- Sits on the upper end of a robot's sliding tool shaft, ends the downward stroke, and keeps the shaft from ever dropping out.
- Shaft: 20 mm in diameter. A round-wire snap ring, 2 mm thick, lies in a groove 2.5 mm below the shaft's end and stands out to 22 mm.
- It lands on a urethane ring, 30 mm inside and 40 mm outside, which may be turning and can twist it.
- Load: about 600 N upward on the collar, from the drive and a 10 kg payload.
- It passes through a 42 mm hole in a plastic cover.
- It must come off for service with a hex key.
- 2,000 a year; its mass moves with the shaft.

Clamping alone isn't enough here, because the turning ring could work a clamped collar loose. The collar therefore also bears on the snap ring.

From the top, a 22.2 mm well runs down to a 45° seat that meets the wire from below. The landing force presses the seat against it. The well leaves the ring only 0.1 mm all round, so it can't open out of its groove while the collar is in place.

The collar is turned from 6061-T6, which keeps the moving mass low. It is 38 mm across, to pass the cover's hole and still cover most of the urethane, and 10 mm high, flush with the shaft's end.

A 1.2 mm slit and one M4 screw clamp it. The screw's head lies in a notch cut into the side. With the screw slack, the collar slides down and frees the ring.

CAD program (OpenSCAD, mm):

```openscad
// Top collar, from its underside at z = 0 to the shaft's end at z = 10. With the snap ring (circlip) it keeps the shaft (quill) from dropping out, however the urethane ring may turn it.

$fn = 192;

LEAD_IN = 0.5;
CLEAR = 4.5;
QUILL_D = 20;
COLLAR_D = 38;
COLLAR_HIGH = 10;
COLLAR_SLIT = 1.2;
COLLAR_SCREW_X = 14.5;
COLLAR_SCREW_D = 4;
COLLAR_SEAT = 4;
COLLAR_NOTCH = 7.94;
// DIN 7993 A 20 in a groove under the quill's end; the top collar's well shuts it in
CIRCLIP_WIRE = 2;
CIRCLIP_SUNK = 2.5;
CIRCLIP_WELL = 22.2;
eps = 0.01;

// Corners (radius, z), from the upper face down. The top collar's well ends in a 45 degree seat, which bears on the quill's circlip.
function collar_bore() =
    let (
        bore = QUILL_D / 2,
        well = CIRCLIP_WELL / 2,
        c = LEAD_IN,
        foot = COLLAR_HIGH - CIRCLIP_SUNK - CIRCLIP_WIRE / 2 * sqrt(2)
    )
    [
        [well + c, COLLAR_HIGH],
        [well, COLLAR_HIGH - c],
        [well, foot + well - bore],
        [bore, foot],
        [bore, c],
        [bore + c, 0]
    ];

module collar_body() {
    rim = COLLAR_D / 2;
    c = LEAD_IN;
    rotate_extrude()
        polygon(concat(
            [[rim - c, 0], [rim, c], [rim, COLLAR_HIGH - c], [rim - c, COLLAR_HIGH]],
            collar_bore()
        ));
}

// The screw's head sits at z = 0 and its shank points down.
module collar_screw() {
    // notch for the head, open to the rim
    hull()
        for (x = [0, COLLAR_D])
            translate([x, 0, 0])
                cylinder(d = COLLAR_NOTCH, h = COLLAR_D);
    // clearance as far as the slit
    translate([0, 0, -COLLAR_SEAT])
        cylinder(d = CLEAR, h = COLLAR_SEAT + eps);
    // thread beyond it
    translate([0, 0, -COLLAR_D])
        cylinder(d = COLLAR_SCREW_D, h = COLLAR_D);
}

difference() {
    collar_body();
    translate([0, -COLLAR_SLIT / 2, -eps])
        cube([COLLAR_D, COLLAR_SLIT, COLLAR_HIGH + 2 * eps]);
    translate([COLLAR_SCREW_X, COLLAR_SEAT, COLLAR_HIGH / 2])
        rotate([-90, 0, 0])
            collar_screw();
}
```
